A pallet stacker has two sprung castors, each on a swinging arm between two of these supports. The inner one hangs in the corner between a horizontal drive plate and an upright bulkhead. The outer one stands 15 mm beyond the drive plate's side edge, and has only the bulkhead to hold it. Sizes in mm, forward from the bulkhead and down from the plate's underside.
- Arm's pivot pin: 19.9 diameter, 32 forward, 120 down.
- Arm's stop pin: 19.9 diameter, 117 forward, 120 down.
- Both pins lie crosswise, and slide out for service.
- A keeper that locks both pins has two M6 screws, 59.5 and 89.5 forward, 120 down. One piece should serve at either side of an arm.
- Worst load, with a castor at its 500 kg rating and its arm on the stop: 4.2 kN upward at the stop pin and 2.5 kN downward at the pivot, per support.
- The castor swivels below 170 down.
- 600 a year.

Both pins pull in the plane of the support, so a flat plate is enough. The inner one is welded along two edges, the outer one along the bulkhead only. There the pins bend it with 4,200 x 117 - 2,500 x 32 = 411,000 N mm. A 5 mm fillet on each face, 7 mm of throat together, takes that at 411,000 / (7 x 152² / 6) = 15 MPa, which is low. I cut it by laser from 10 mm S355. The stop pin then presses its hole with 4,200 / (19.9 x 10) = 21 MPa, which is low. The thickness also gives the keeper's M6 screws 9 mm of thread.

The plate reaches 148 mm forward and 152 mm down. That leaves at least 21 mm of steel between the finished pin holes and the plate's edges, and stays 18 mm above the swivelling castor. The free lower corner is rounded to 28 mm.

The pin holes are finished at 20 mm, for an easy sliding fit. Welding pulls them out of line, and holes cut at 20 mm would leave no steel to true them with. So the laser cuts them at 18 mm, which leaves 1 mm a side, and they are bored out and reamed to 20 mm together once all four plates are welded in place. Every plate has the keeper's threads, used or not, so that one piece fits all four positions.

CAD program (FreeCAD, mm):

```python
"""Gusset. Forward is -y: the bulkhead's face lies at y = -280, the drive plate's underside at z = 324, and the middle of the thickness at x = 0."""

import FreeCAD as App
import Part
from FreeCAD import Vector

X = Vector(1, 0, 0)
B6204 = (20, 47, 14)
FRONT_WALL_Y = -280
DECK_Z = 324
PIN_HOLE = B6204[0]
PIN_HOLE_STOCK = 2  # on the diameter, for boring and reaming after welding
ARM_PIVOT_Y = -312
ARM_PIVOT_Z = 204
ARM_STOP = 85
GUSSET_T, GUSSET_Z, GUSSET_FRONT = 10, 172, -428
KEEPER_SCREWS = 30


def hole(y, radius):
    """A cutter along x, through the whole thickness."""
    return Part.makeCylinder(radius, GUSSET_T + 2, Vector(-GUSSET_T / 2 - 1, y, ARM_PIVOT_Z), X)


def make_gusset():
    gusset = Part.makeBox(GUSSET_T, FRONT_WALL_Y - GUSSET_FRONT, DECK_Z - GUSSET_Z, Vector(-GUSSET_T / 2, GUSSET_FRONT, GUSSET_Z))
    corner = Vector(0, GUSSET_FRONT, GUSSET_Z)
    gusset = gusset.makeFillet(28, [e for e in gusset.Edges if e.CenterOfMass.distanceToPoint(corner) < 0.01])
    holes = [hole(y, (PIN_HOLE - PIN_HOLE_STOCK) / 2) for y in (ARM_PIVOT_Y, ARM_PIVOT_Y - ARM_STOP)]  # as the laser cuts them
    middle = ARM_PIVOT_Y - ARM_STOP / 2
    holes += [hole(middle + dy, 6 / 2) for dy in (-KEEPER_SCREWS / 2, KEEPER_SCREWS / 2)]  # M6
    return gusset.cut(holes)


result = make_gusset()
Part.show(result)
```
